Both ends of a light stand's crossbar are sawn flat-oval steel tube, 30 × 15 mm outside with a 1.2 mm wall, and they need a soft, closed end that spares hands and car interiors and keeps rain out. The part goes in by hand or with a light press, with no glue or screw, and has to stay in through knocks and frost although the bore varies from tube to tube. Measured from the tube's end, the nearest bolt through the bar is 64 mm inside; 100,000 are needed a year.

A soft TPE moulding can take up the bore's scatter and cushion a knock, so the plug holds by its own squeeze.

The shank is 12 mm long and 0.3 mm a side smaller than the 27.6 × 12.6 mm bore, so it enters easily. Three ribs, each 1.2 mm wide, stand 0.3 mm a side larger than the bore and do the gripping and sealing. They bend and crush where a full-size shank would jam. The plug is hollow, with a 1.6 mm shank wall, which lets it give as it goes in and saves material.

Outside, the end is half a capsule with the bar's own outline. It covers the sawn edge flush and adds 7.5 mm to each end, with no corner to catch. The ribs lie across the shank, so the mould's cavities split to free them, and a side core forms the hollow.

The model, in OpenSCAD:

```openscad
// Bar plug.

$fn = 96;

DRAFT = 0.6;
BAR_W = 30;
BAR_H = 15;
BAR_WALL = 1.2; // of the crossbar's tube
PLUG_L = 12;
PLUG_HOLLOW = 4.4;
PLUG_RIB_H = 0.3;
PLUG_RIB_W = 1.2;
PLUG_TIGHT = 0.6;

bore = BAR_H / 2 - BAR_WALL;
flat = BAR_W - BAR_H;
shank = bore - PLUG_RIB_H;
rib = 2 * bore + PLUG_TIGHT;

eps = 0.01;

// Half a capsule on the bar's section, bulging toward +Z.
module oval_dome(r) {
    rotate([90, 0, 0])
        rotate_extrude(angle = 180)
            intersection() {
                hull()
                    for (y = [-flat / 2, flat / 2])
                        translate([0, y]) circle(r);
                translate([0, -flat / 2 - r - 1])
                    square([r + 1, flat + 2 * r + 2]);
            }
}

// Slot along Y, with radius r1 at its bottom and r2 at its top.
module slot(h, r1, r2) {
    hull()
        for (y = [-flat / 2, flat / 2])
            translate([0, y, 0]) cylinder(h = h, r1 = r1, r2 = r2);
}

// Hollow shank with three ribs that press in the tube
module plug() {
    difference() {
        union() {
            oval_dome(BAR_H / 2);
            translate([0, 0, -PLUG_L])
                slot(PLUG_L + eps, shank, shank);
            for (k = [1:3])
                translate([0, 0, -k * PLUG_L / 4 - PLUG_RIB_W])
                    slot(PLUG_RIB_W, rib / 2, rib / 2);
        }
        oval_dome(PLUG_HOLLOW);
        translate([0, 0, -PLUG_L - eps])
            slot(
                PLUG_L + 2 * eps,
                PLUG_HOLLOW + (PLUG_L + eps) * tan(DRAFT),
                PLUG_HOLLOW - eps * tan(DRAFT)
            );
    }
}

plug();
```
